- Function: pass a screw's pull into the last jaw of a wedge clamp, pushing that jaw outwards.
- Origin: flange underside z = 0; y measured from the module's front; mm.
- Jaw ramp: begins at the flange at y = 72 and runs rearward with depth, 20° from upright. It lies between two cheeks 4.4 apart and is split by a 2.6 channel. The jaw drops 1.9 in use.
- Thrust washer: flat front face at y = 75.5.
- Screw: 2.5 across, 3.2 below the flange.
- Movement: up to 5.9 forward along the flange, in vacuum, for 100 lockings.
- Depth available: 5.7; it must stay off the chassis wall.
- Force from the washer: up to 1,820 N.
- Yearly need: 400.

This small block must slide between the cheeks without binding. It is 4.2 mm wide, which leaves 0.2 mm in all. Nickel and dry film on the four facing surfaces take about 0.09 mm of that, so about 0.11 mm remains.

It is 5.5 mm high, clear of the chassis wall. It measures 3.5 mm along the flange and 1.5 mm at its lower edge, with a 20° ramp between. A 2.6 mm bore lets the screw pass.

The ramp bears only beside the jaw's channel, on 1.6 mm of width and 3.8 mm of length once the jaw is 1.9 mm out. At full pull that is about 316 MPa with friction left out, so the material is 7075-T6, which yields near 500 MPa.

The finished piece is too short to hold in a vice. It is therefore milled on the end of a bar, and the ramp cut comes last and leaves it on a thin tab.

The part in FreeCAD (millimetres):

```python
"""Drive wedge."""

import FreeCAD as App
import Part
from FreeCAD import Vector
from math import radians, tan

FRAME_L = 79
LOCK_W = 5.4
INNER_H = 5.5  # the pieces that ride on the screw stay clear of the chassis
LOCK_END = 75.5
RAMP_4, TAIL_RAMP, CHEEK, CHEEK_PLAY = 72, 20, 0.5, 0.2  # the fourth ramp lies between the rear jaw's cheeks, with room for nickel and dry film
SCREW_DROP = 3.2
CHANNEL_W = 2.6
TAIL_RUN = tan(radians(TAIL_RAMP))

DRIVE_W = LOCK_W - 2 * CHEEK - CHEEK_PLAY
side = [
    (RAMP_4, 0),
    (RAMP_4 + TAIL_RUN * INNER_H, -INNER_H),
    (LOCK_END, -INNER_H),
    (LOCK_END, 0),
]

channel = Part.makeCylinder(
    CHANNEL_W / 2, FRAME_L, Vector(0, 0, -SCREW_DROP), Vector(0, 1, 0)
)

outline = Part.makePolygon([Vector(-DRIVE_W / 2, y, z) for y, z in side + side[:1]])
wedge = Part.Face(outline).extrude(Vector(DRIVE_W, 0, 0)).cut(channel)

result = wedge
Part.show(result)
```
